In a robotic finger, one link ties the first bone to the last, so that the end joint folds along with the middle one. It works in push and in pull.

- Its two pins are 2.96 mm across and 33 mm apart.
- On each pin it lies between the bone's face and a screw head 4 mm across. That space is 1.5 mm nominally and 1.2 mm at worst.
- It must turn freely on both pins, without lubricant.
- In normal work the force is modest. When the finger is bent back onto its stops it reaches about 90 N.
- It is in plain view, close to people's fingers, in a dry room.
- 2,000 are needed a year.

The worst gap of 1.2 mm sets the thickness: 1 mm strip leaves 0.2 mm to run in. I cut it by laser from full-hard 301 stainless, which needs no coating that could close the eyes. The eyes are reamed to 3 mm for 0.04 mm of play, and the edges are tumbled because hands come near.

The band is 3.4 mm wide and bowed by 2.5 mm. The bow adds bending to the direct load: 90 x 2.5/(3.4²/6) + 90/3.4 = about 143 MPa. The strip yields at 965 MPa or more, so the link is not the weak piece in the finger.

In push, a thin strip could buckle sideways. With pinned ends that takes about 490 N over 33 mm, five times the load.

The eyes are 6 mm across, wider than the 4 mm screw heads that keep them on. Fillets of 1 mm blend them into the band.

CAD program (CadQuery, mm):

```python
"""Tip link."""

import math
import cadquery as cq

STRIP_T = 1                 # thickness of the link
LINK = 33
EYE_R, NECK_R = 3, 1
LINK_W, LINK_BOW = 3.4, 2.5
EYE_D = 3


def bow(length, rise, radius):
    """A band of even width with one bend in its middle."""
    slope, half = math.atan2(rise, length / 2), LINK_W / 2
    sin, cos = math.sin(slope), math.cos(slope)
    middle, centre_y = length / 2, rise - radius / cos

    def flank(side):
        offset = side * half
        r = radius + offset
        return [
            (-offset * sin, offset * cos),
            (middle - r * sin, centre_y + r * cos),
            (middle, centre_y + r),
            (middle + r * sin, centre_y + r * cos),
            (length + offset * sin, offset * cos),
        ]

    lower, upper = flank(-1), flank(1)[::-1]
    return (
        cq.Workplane("XY")
        .moveTo(*lower[0])
        .lineTo(*lower[1])
        .threePointArc(lower[2], lower[3])
        .lineTo(*lower[4])
        .lineTo(*upper[0])
        .lineTo(*upper[1])
        .threePointArc(upper[2], upper[3])
        .lineTo(*upper[4])
        .close()
    )


eyes = [(0, 0), (LINK, 0)]
band = bow(LINK, 1.5 * LINK_BOW, LINK * 1.5).extrude(STRIP_T)
link = band.union(cq.Workplane("XY").pushPoints(eyes).circle(EYE_R).extrude(STRIP_T))

# necks, where the band runs into the eyes
necks = cq.selectors.BoxSelector(
    (0, -EYE_R, 0), (EYE_R, EYE_R, STRIP_T)
) + cq.selectors.BoxSelector(
    (LINK - EYE_R, -EYE_R, 0), (LINK, EYE_R, STRIP_T)
)
link = link.edges("|Z").edges(necks).fillet(NECK_R)

link = (
    link.faces(">Z")
    .workplane(origin=(0, 0, STRIP_T))
    .pushPoints(eyes)
    .hole(EYE_D)
)

result = link
```
